In a surgical arm's weight balancer, two identical flat links lie face to face inside a coil spring and squeeze it as their pins are pulled apart. The pins have 5 mm journals, and their distance varies from 201.6 to 241.9 mm. The spring is 22.5 mm outside and 15.7 mm inside, 220 mm long when free, with a rate of 6.74 N/mm; it must pull with 579 N at the longest distance. Each link pushes the spring's far end through a 3 mm seat disc, which also slides along the other link. At the longest distance the line between the pins passes 28.4 mm from the joint's axis, round which a boss of 23.5 mm radius stands. The spring must be held at 162.7 mm during fitting. 240 links a year, indoors and dry.

At 579 N the spring is 134 mm long, so each link must reach (134 + 241.9) / 2 = 188 mm from its eye to the spring's far end. Behind the seat disc a 22.5 mm wide head takes the push.

Flat 3 mm S355 can be laser cut in one outline, with only the eye reamed. The shank is 8 mm wide for the first 65 mm. It passes the boss with 0.9 mm to spare, and the other link's disc slides along it. Beyond that the blade widens to 13.5 mm to guide the coils. Two blades together measure 14.8 mm across their corners, inside the 15.7 mm bore.

The eye is the weakest section: 579 / ((8 - 5) x 3) = 64 MPa. A 3 mm hole 20.8 mm from the eye takes a pin that holds the spring squeezed until both eyes are on.

The part in OpenSCAD (millimetres):

```openscad
// Shoulder drawbar.

$fn = 96;

LIFT = 55;
SPRING_JOURNAL = [5, 3.6];
SHOULDER_CRANK = [31, 165];  // radius and angle
SHOULDER_ANCHOR = [7, -231];  // the spring's fixed pin
SHOULDER_SPRING = [3.4, 22.5, 29, 220];  // wire, outside, active coils, free length; ends closed and ground
SHOULDER_DRAWBAR = [3, 13.5, 188];  // thickness; width inside the spring; from the eye to the spring's far end
DRAW_SHANK = [8, 65];
DRAW_TAPER = 5;
DRAW_HEAD = 5;
DRAW_NOSE = 5.5;
NOSE_RADIUS = 3.5;
HEAD_RADIUS = 1.5;
SETTING_PIN = 3;
eps = 0.01;

function polar(radius, angle) = radius * [cos(angle), sin(angle)];

SPAN = norm(polar(SHOULDER_CRANK[0], SHOULDER_CRANK[1] + LIFT) - SHOULDER_ANCHOR);  // crank to anchor

thick = SHOULDER_DRAWBAR[0];
blade = SHOULDER_DRAWBAR[1];
reach = SHOULDER_DRAWBAR[2];

module hole(d, depth) {
    translate([0, 0, -eps])
        cylinder(d = d, h = depth + 2 * eps);
}

// From its eye along +x: a shank that slides through the other bar's seat, a blade that guides the coils, and the head.
module drawbar_outline() {
    shank = DRAW_SHANK[0];
    taper = DRAW_SHANK[1];
    neck = reach + thick;
    head = SHOULDER_SPRING[1];
    blade_end = neck + DRAW_HEAD / 2;  // runs into the head

    polygon([
        [0, -shank / 2], [taper, -shank / 2],
        [taper + DRAW_TAPER, -blade / 2], [blade_end, -blade / 2],
        [blade_end, blade / 2], [taper + DRAW_TAPER, blade / 2],
        [taper, shank / 2], [0, shank / 2]
    ]);

    // nose
    translate([-DRAW_NOSE, -shank / 2])
        offset(r = NOSE_RADIUS) offset(delta = -NOSE_RADIUS)
            square([4 * DRAW_NOSE, shank]);

    // head, rounded at its far corners
    hull() {
        translate([neck, -head / 2])
            square([DRAW_HEAD - HEAD_RADIUS, head]);
        for (side = [-1, 1])
            translate([neck + DRAW_HEAD - HEAD_RADIUS, side * (head / 2 - HEAD_RADIUS)])
                circle(r = HEAD_RADIUS);
    }
}

difference() {
    linear_extrude(height = thick)
        drawbar_outline();
    hole(SPRING_JOURNAL[0], thick);
    translate([round(10 * (SPAN - reach - thick - SETTING_PIN / 2)) / 10, 0, 0])
        hole(SETTING_PIN, thick);
}
```
